This is the cover that a user lifts to take out a floor robot's dust bin; 100,000 a year. Datum: body centre, y rearward, depths from the deck.

- It lies flush in a recess of radius 130.8 mm, cut straight at y −78.6 with 34.1 mm corners, on pads 3.0 deep. A 70 × 31 mm pill-shaped control sits at y −77.
- It turns 100° on two 3 mm pins, 22 long, centred at x ±69.5, y −93.5, 6.5 deep. Their middle 14.6 mm is taken.
- Openings 23.2 wide at each pin run from y −78.6 to −48.5. Under and behind the pins a 27 mm radius is free below deck, and 8 mm of depth behind that. Ahead, a wall that reaches 12.5 deep comes within 10.5 mm of their outer ends.
- Open, it stops under the recess's front wall (5.3 deep, y −81.1 to −78.6), with 2 N at its rear edge.
- A 6 × 2 mm magnet hangs at y 118, its underside 5.0 deep, in a 10 mm cup.
- A 21 mm wide finger notch runs back to y 141.

The pins lie ahead of the recess and under the deck, so the lid can't have a plain hinge: its arms must pass round the recess's front wall. Two goosenecks do this. Each has two 3.3 mm cheeks that run on the free pin ends in 3.2 mm bores, joined by a web outside a 17 mm radius.

At the stop, 2 N at the rear edge acts on a lever of about 227 mm against 12.4 mm. That makes 37 N, or 18 N per arm, so I choose tough polycarbonate. Injection moulding makes plate and arms in one piece, with a slide from each side for the throats and pin bores.

The plate is 3 mm thick and leaves 1.1 mm all round. The lower 2 mm of its edge leans in by 20°, to swing past the deck. A tab 19 mm wide reaches 4.3 mm into the finger notch. A ring under the plate seats the magnet.

CAD program (build123d, mm):

```python
"""Lid. z counts up from the floor; the deck lies at 70.5."""

import math
from build123d import *

WALL = 2.5
DRAFT = 0.5
PIN_PLAY = 0.2
R = 150
DECK = 70.5
LID_R, LID_FRONT, LID_CORNER, LID_GAP = 129.7, -77.5, 33, 1.1
TAB_W = 19
TAB_R = 134
RECESS_Z = 67.7  # seat of the bezel
CEILING = RECESS_Z - WALL
KEY_Y = -77
BEZEL_L = 70
BEZEL_W = 31
LID_OPEN, LID_T, LID_RELIEF = 100, 3, 2
LID_Z = DECK - LID_T
HINGE_X, HINGE_Y, HINGE_Z, HINGE_PIN, HINGE_HUB = 69.5, -93.5, 64, 3, 7.2
NECK_W, NECK_IN, NECK_OUT, CHEEK, SPOKE_HEEL, GUSSET = 22, 17, 25, 3.3, (14, -10), 43
MAGNET_AT, MAGNET_D, MAGNET_H, MAGNET_CUP = (0, 118), 6, 2, 8.8


def both(*places):
    return [(side * x, y) for side in (1, -1) for x, y in places]


SIDE_VIEW = Plane((0, 0, 0), x_dir=(0, 1, 0), z_dir=(1, 0, 0))  # x rearward, y up, z to the left
ADD, CUT, KEEP = Mode.ADD, Mode.SUBTRACT, Mode.INTERSECT


def rect(x0, x1, y0, y1, corner=0):
    with BuildSketch() as sketch, Locations(((x0 + x1) / 2, (y0 + y1) / 2)):
        RectangleRounded(abs(x1 - x0), abs(y1 - y0), corner) if corner else Rectangle(abs(x1 - x0), abs(y1 - y0))
    return sketch.sketch


def discs(diameter, *places):
    with BuildSketch() as sketch, Locations(*places or [(0, 0)]):
        Circle(diameter / 2)
    return sketch.sketch


def pill(length, width, at=(0, 0), angle=0):
    with BuildSketch() as sketch, Locations(at):
        SlotOverall(length, width, rotation=angle)
    return sketch.sketch


def shape(*corners):
    """A polygon; a third number rounds that corner."""
    points = [c[:2] for c in corners]
    if sum(a[0] * b[1] - a[1] * b[0] for a, b in zip(points, points[1:] + points[:1])) < 0:
        points.reverse()
    with BuildSketch() as sketch:
        Polygon(*points, align=None)
        for x, y, radius in (c for c in corners if len(c) == 3):
            fillet(sketch.vertices().sort_by_distance((x, y, 0))[0], radius)
    return sketch.sketch


def rounded(outline, radius, *near):
    with BuildSketch() as sketch:
        add(outline)
        for x, y in near:
            fillet(sketch.vertices().sort_by_distance((x, y, 0))[0], radius)
    return sketch.sketch


def level_edges(body, height):
    return body.edges().filter_by(lambda edge: all(abs((edge @ t).Z - height) < 0.001 for t in (0, 0.5, 1)))


def rooted(body, start, way, radius):
    """The body with a fillet round its root, as it stands on a face at that height."""
    ground = Solid.extrude(Face.make_rect(8 * R, 8 * R, Plane.XY.offset(start)), -way)
    standing = body.fuse(ground)
    return standing.fillet(radius, level_edges(standing, start).filter_by(lambda edge: edge.length < 7 * R)).cut(ground)


def prism(outline, start, end, draft=DRAFT, mode=ADD, on=Plane.XY, root=0, tip=0):
    """Extrudes an outline from one height to another; it narrows on the way by the draft. Its start blends into what it stands on by the radius root; tip rounds its end, or a pocket's floor."""
    way, bodies = Vector(0, 0, end - start), []
    for face in outline.faces():
        body = Solid.extrude(face.moved(Pos(0, 0, start)), way)
        if draft:
            walls = [f for f in body.faces() if abs(f.normal_at().Z) < 0.5]
            body = body.draft(walls, Plane((0, 0, start), z_dir=way), draft)
        if tip:
            body = body.fillet(tip, level_edges(body, end))
        if root:
            body = rooted(body, start, way, root)
        bodies.append(body.moved(on.location if isinstance(on, Plane) else on))
    add(bodies, mode=mode)


def lid_outline(grow=0):
    front, radius = LID_FRONT - grow, LID_R + grow
    return rounded(discs(2 * radius) & rect(-R, R, front, R), LID_CORNER + grow, *both((math.sqrt(radius**2 - front**2), front)))


def neck_outline():
    """A gooseneck seen along its pin, with the lid shut. Its spoke is drawn as it lies on the stop, and turned back."""
    under, stop, far = LID_Z - HINGE_Z, CEILING - HINGE_Z, NECK_OUT + 5
    spoke = shape((0, HINGE_HUB / 2 - 0.1), (10, stop), (far, stop), (far, SPOKE_HEEL[1] + 3.2), SPOKE_HEEL, (0, 0.1 - HINGE_HUB / 2))
    bow = shape((0, 0), (-6, -far), (far, -far), (far, under + 1), (0, under + 1)) - discs(2 * NECK_IN)
    gusset = shape((NECK_IN + 3, under + 1), (NECK_IN + 3, -3.5), (GUSSET, under), (GUSSET, under + 1))
    return ((bow + Rot(0, 0, -LID_OPEN) * spoke) & discs(2 * NECK_OUT)) + discs(HINGE_HUB) + gusset


def gooseneck():
    """Two cheeks, joined by a web with a rib on its back."""
    slot, low, high = NECK_W / 2 - CHEEK, -NECK_OUT - 1, LID_Z - HINGE_Z
    with BuildPart() as inner:
        prism(rect(-slot, slot, -NECK_OUT, NECK_OUT), high + 2, low)
        prism(discs(2 * NECK_IN), -NECK_W, NECK_W, 0, KEEP, SIDE_VIEW)
    with BuildPart() as outer:
        prism(paired(rect(0.7, slot + 0.2, -NECK_OUT, GUSSET + 1)), low, high)
        prism(discs(2 * (NECK_IN + WALL)) + rect(0, NECK_IN + WALL, 0, NECK_IN), -NECK_W, NECK_W, 0, CUT, SIDE_VIEW)
    with BuildPart() as neck:
        prism(rect(-NECK_W / 2, NECK_W / 2, -NECK_OUT, GUSSET + 1), high + 2, low)
        prism(neck_outline() - discs(HINGE_PIN + PIN_PLAY), -NECK_W, NECK_W, 0, KEEP, SIDE_VIEW)
        add([inner.part, outer.part], mode=CUT)
    return neck.part


def paired(outline):
    return outline + outline.mirror(Plane.YZ)


reach, flare, neck = BEZEL_L / 2 + LID_GAP, 3, gooseneck()
cut_out = pill(2 * reach, BEZEL_W + 2 * LID_GAP, (0, KEY_Y))
with BuildPart() as lid:
    outline = rounded(lid_outline() - cut_out, flare, *both((reach, LID_FRONT)))
    prism(outline, LID_Z + LID_RELIEF, DECK, 0)
    prism(outline, LID_Z + LID_RELIEF, LID_Z, 20)  # the lower edge is relieved to swing past the deck
    tab = shape((LID_R - 2, DECK - WALL), (TAB_R, DECK - WALL), (TAB_R, DECK - 1.1, 0.4), (LID_R - 0.2, DECK), (LID_R - 2, DECK))
    prism(tab, -TAB_W / 2, TAB_W / 2, 0, on=SIDE_VIEW)
    add([neck.moved(Pos(side * HINGE_X, HINGE_Y, HINGE_Z)) for side in (1, -1)])
    prism(discs(MAGNET_CUP, MAGNET_AT) - discs(MAGNET_D + 0.1, MAGNET_AT), LID_Z, LID_Z - MAGNET_H, 0)  # seat of the magnet

result = lid.part
```
